Two of the four rotors on a 35 g toy quadcopter turn anticlockwise, seen from above. Design their propeller. Heights are in mm above the motor's top face.

- Shaft: 1.0 across, plain, standing 5 out of the motor. The propeller goes on by hand and must not slip or split.
- The motor's mount rises to 0.8.
- Duct: 40 bore, from -2.5 to 5.5. The blades must stay inside it, and the tips clear by about 1.
- Hover: 0.085 N of lift each at about 27,500 rpm, for 0.3 mN m. Top speed is 45,000 rpm.
- It hits things and has to bend before it breaks.
- An owner must be able to tell it from the clockwise one by a mark seen from below.
- 400,000 a year.

Polypropylene bends and springs back when a blade strikes something, and it moulds thin, so the propeller is one injection moulding.

Two blades fill the duct to 38 mm, which leaves 1 mm at the tips. To lift 0.085 N, a disc of that size must push air down at about 5.6 m/s. A pitch of 19.5 mm at 27,500 rpm advances 8.9 m/s, which leaves the blades a working angle. Near the hub the angle is held to 27°, so that the wide roots stay inside the duct's height. The blades are 7.6 mm wide at most and about 0.8 mm thick. Lift and torque are still to be tested.

The hub is 4 mm across. Its bore is 3.6 mm deep and has three flats that are 0.045 mm too tight for the shaft. The shaft crushes only these, and the wider corners between them spare the hub from splitting.

A small raised dot under each blade is the mark.

The part in FreeCAD (millimetres):

```python
"""Propeller CCW. z = 0 is the hub's underside, 1.4 mm above the motor's top face once the shaft fills the bore."""

import math
import FreeCAD as App
import Part
from FreeCAD import Vector

LEAD_IN = 0.3
WIDTHS = [(1.2, 2.8), (3, 4.5), (5, 6), (7.5, 7.2), (10.5, 7.6), (13.5, 7), (16, 5.7), (17.6, 4.1), (18.5, 2.7), (19, 1.3)]
PITCH, ROOT_ANGLE = 19.5, 27
BLADE = [(r, width, min(ROOT_ANGLE, math.degrees(math.atan(PITCH / (2 * math.pi * r))))) for r, width in WIDTHS]
BLADE_T, NOSE_T, TAIL_T, CAMBER, Z_BLADE = 0.8, 0.75, 0.65, 0.04, 2.2  # its edges are the thinnest that fill
BLADE_DOT_AT, BLADE_DOT_D = 9, 1.2  # under each anticlockwise blade
HUB_D, CAP_D = 4, 1.8
HUB_H, CAP_H, HUB_GRIP, HUB_BORE, HUB_BORE_L = 4.4, 0.3, 0.09, 1.1, 3.6
SHAFT_D = 1


def round_end(start, start_direction, end, end_direction):
    """A curve that bulges out from two points along the given directions."""
    reach = 1.8 * start.distanceToPoint(end) / 3
    curve = Part.BezierCurve()
    curve.setPoles([start, start + start_direction * reach, end + end_direction * reach, end])
    return curve.toShape()


def aerofoil(width, angle, hand):
    """A blade's section, seen along it: round at its nose, and thinner toward its tail."""
    chord = width / math.cos(math.radians(angle))
    nose, tail, crest = hand * (chord - NOSE_T) / 2, -hand * (chord - TAIL_T) / 2, hand * chord / 10
    sag = CAMBER * chord
    upper, lower = [
        Part.Arc(
            Vector(0, nose, (side * NOSE_T - sag) / 2),
            Vector(0, crest, (side * BLADE_T + sag) / 2),
            Vector(0, tail, (side * TAIL_T - sag) / 2),
        ).toShape()
        for side in (1, -1)
    ]
    u0, u1 = upper.FirstParameter, upper.LastParameter
    l0, l1 = lower.FirstParameter, lower.LastParameter
    nose_end = round_end(upper.valueAt(u0), upper.tangentAt(u0) * -1, lower.valueAt(l0), lower.tangentAt(l0) * -1)
    tail_end = round_end(upper.valueAt(u1), upper.tangentAt(u1), lower.valueAt(l1), lower.tangentAt(l1))
    return Part.Wire([upper, tail_end, lower, nose_end])


hand = 1

hub, flat = HUB_D / 2, (SHAFT_D - HUB_GRIP) / 2
sections = []
for r, width, angle in BLADE:
    section = aerofoil(width, angle, hand)
    section.rotate(Vector(0, 0, 0), Vector(1, 0, 0), hand * angle)
    section.translate(Vector(r, 0, Z_BLADE))
    sections.append(section)
blade = Part.makeLoft(sections, True, False, False, 8)
if hand > 0:
    dot = Part.makeCone(BLADE_DOT_D / 4, BLADE_DOT_D / 2, BLADE_DOT_D / 2, Vector(BLADE_DOT_AT, 0, Z_BLADE - BLADE_DOT_D / 2))
    blade = blade.fuse(dot)

profile = [(0, 0), (hub - 0.1, 0), (hub, Z_BLADE - 1.3), (hub, Z_BLADE + 1.3), (hub - 0.05, HUB_H), (CAP_D / 2, HUB_H), (CAP_D / 2 - CAP_H, HUB_H + CAP_H), (0, HUB_H + CAP_H), (0, 0)]
face = Part.Face(Part.makePolygon([Vector(x, 0, z) for x, z in profile]))
prop = face.revolve(Vector(0, 0, 0), Vector(0, 0, 1), 360)
rim = [e for e in prop.Edges if isinstance(e.Curve, Part.Circle) and abs(e.Curve.Radius - (hub - 0.05)) < 1e-4 and abs(e.Curve.Center.z - HUB_H) < 1e-4]
prop = prop.makeFillet(0.7, rim)

other_blade = blade.copy()
other_blade.rotate(Vector(0, 0, 0), Vector(0, 0, 1), 180)
prop = prop.fuse([blade, other_blade]).removeSplitter()

# bore with three flats, which the shaft crushes without splitting the hub
corners = [Vector(2 * flat * math.cos(math.radians(a)), 2 * flat * math.sin(math.radians(a)), 0) for a in (0, 120, 240)]
triangle = Part.Face(Part.makePolygon(corners + corners[:1]))
bore = Part.makeCylinder(HUB_BORE / 2, HUB_BORE_L).common(triangle.extrude(Vector(0, 0, HUB_BORE_L)))
prop = prop.cut(bore)
prop = prop.cut(Part.makeCone(flat + LEAD_IN, 0, flat + LEAD_IN))

result = prop
Part.show(result)
```
